In the spring balancer of a robot's shoulder, a hard-chromed rod of 60 mm slides through a steel sleeve, 212 mm per stroke at up to 0.3 m/s, and this part is the bearing surface between them. The sleeve's bore is 70 mm across and 187 mm long from a shoulder with a 64 mm opening to a screwed plate with a 63 mm opening, which traps the part. The springs pull along the rod, so allow only 1,000 N sideways; nobody greases it in service, the shop is at 5 to 40 °C, and the yearly need is 1,000.

Dry sliding on chrome at low load suits acetal. The pressure is 1,000 / (60 × 186) = 0.09 MPa, which is very little for it. A plain tube is turned, with no tooling.

The outside is 69.9 mm, so the liner slips into the sleeve by hand and can be renewed. It is 186.2 mm long, 0.8 mm less than its room, so the plate does not squeeze it when it warms. The bore is 60.25 mm. Over a rise of 40 K, the two walls of 4.8 mm together grow by about 0.04 mm, so most of the 0.25 mm of play remains. The ends are chamfered by 1 mm outside and 0.5 mm inside, which helps both the liner and the rod to enter.

The part in CadQuery (millimetres):

```python
"""Guide liner, along z. z = 0 is the pivot on which the balancer swings; the sleeve's shoulder lies at z = 190 and the screwed plate at z = 377."""

import cadquery as cq

CAN_FRONT = 365
ROD_D = 60
GUIDE_FRONT = CAN_FRONT + 12
LINER_END = 190

result = (
    cq.Workplane("XY", origin=(0, 0, LINER_END))
    .circle(69.9 / 2)
    .extrude(GUIDE_FRONT - 0.8 - LINER_END)
    .faces("<Z or >Z")
    .edges()
    .chamfer(1)
    .faces(">Z")
    .workplane()
    .hole(ROD_D + 0.25)
    .faces("<Z or >Z")
    .edges(cq.selectors.RadiusNthSelector(0))
    .chamfer(0.5)
)
```
